On a breaker's 32 mm pole shaft, pairs of cranks push the contacts shut through a link on an 8 mm pin, 27 mm from the shaft's axis. In a short circuit the link thrusts 17 kN back on a pair, 14° off the line from pin to shaft; the crank then stands 25° above the horizontal, and open it stands at 80°, while an insulating wall lies 32 mm from the shaft's axis on the contacts' side. A fifth crank works alone with its hole empty: its tip pushes a lever whose toe has a 3 mm radius and comes with its centre to 10 mm from the hole's. Each product takes five, so 10,000 are made a year; each has 4.4 mm of width along the shaft.

Each crank of a pair takes 8.5 kN. In 4 mm plate the pin bears with 8.5 kN / (8 x 4) = 266 MPa, which S355 holds, and the steel welds well to the shaft. With 10,000 a year of one flat shape, it is stamped.

The thrust runs nearly through the shaft, so the torque is only 8.5 kN x 27 mm x sin 14° = 56 N m. A hub of 22.5 mm radius leaves a ring over 6 mm wide round the shaft for the weld, and straight flanks run from it to the nose.

The nose has a radius of 7 mm. That meets the lever's toe at the right distance. It also clears the wall: 27 x cos 25° + 7 = 31.5 mm. Only 3 mm of steel lies beyond the hole, but the short circuit presses the other way, toward the shaft.

The shaft's hole is 32.1 mm, to slide on. The pin holes are reamed after welding, in line with the twin's, and then the whole is zinc plated.

CAD program (build123d, mm):

```python
"""Pole crank, drawn open. Points are (y, z), with y toward the contacts and z up; the shaft's axis lies at POLE_SHAFT, not at the origin."""

import math
from build123d import *

def polar(centre, radius, angle):
    return (centre[0] + radius * math.cos(math.radians(angle)), centre[1] + radius * math.sin(math.radians(angle)))


def heading(start, end):
    return math.degrees(math.atan2(end[1] - start[1], end[0] - start[0]))


RIGHT = (1, 0, 0)
REAR = (0, 1, 0)
UP = (0, 0, 1)
ORIGIN = (0, 0)
POLE_SHAFT = (85, 208)
POLE_SHAFT_D = 32
CRANK_PIN = polar(POLE_SHAFT, 27, 80)  # open; closed, it stands at 25 degrees, 14 short of dead centre with the link
LINK_T = 4
CRANK_NOSE = 7


def discs(d, *centres):
    with BuildSketch() as sketch:
        with Locations(*(centres or [ORIGIN])):
            Circle(d / 2)
    return sketch.sketch


def belt(*circles):
    """The outline that a belt takes, anticlockwise round (centre, radius) circles; a negative radius is a hollow."""
    pairs = list(zip(circles, circles[1:] + circles[:1]))
    normals = [heading(a, b) - math.degrees(math.acos((ra - rb) / math.dist(a, b))) for (a, ra), (b, rb) in pairs]
    with BuildSketch() as sketch:
        with BuildLine():
            for k, ((a, ra), (b, rb)) in enumerate(pairs):
                arrive, leave = normals[k - 1], normals[k]
                wrap = (leave - arrive) % 360 if ra > 0 else -((arrive - leave) % 360)
                ThreePointArc(polar(a, ra, arrive), polar(a, ra, arrive + wrap / 2), polar(a, ra, leave))
                Line(polar(a, ra, leave), polar(b, rb, leave))
        make_face()
    return sketch.sketch


def across(axis, at):
    return {"x": Plane.YZ.offset(at), "y": Plane.XZ.offset(-at), "z": Plane.XY.offset(at)}[axis]


def pad(axis, span, sketch, draft=0, mode=Mode.ADD):
    """Extrudes a sketch along an axis from one end of the span to the other; with draft it narrows on the way."""
    way = Vector({"x": RIGHT, "y": REAR, "z": UP}[axis]) * math.copysign(1, span[1] - span[0])
    faces = [across(axis, span[0]) * face for face in sketch.faces()]
    faces = [face if face.normal_at().dot(way) > 0 else -face for face in faces]
    extrude(faces, amount=abs(span[1] - span[0]), dir=way, taper=draft, mode=mode)


def pocket(axis, span, sketch, draft=0):
    pad(axis, span, sketch, draft, Mode.SUBTRACT)


def holes(axis, span, d, *centres):
    pocket(axis, span, discs(d, *centres))


with BuildPart() as crank:
    pad("x", (0, LINK_T), belt((POLE_SHAFT, 22.5), (CRANK_PIN, CRANK_NOSE)))
    holes("x", (0, LINK_T), POLE_SHAFT_D + 0.1, POLE_SHAFT)
    holes("x", (0, LINK_T), 8, CRANK_PIN)

result = crank.part
```
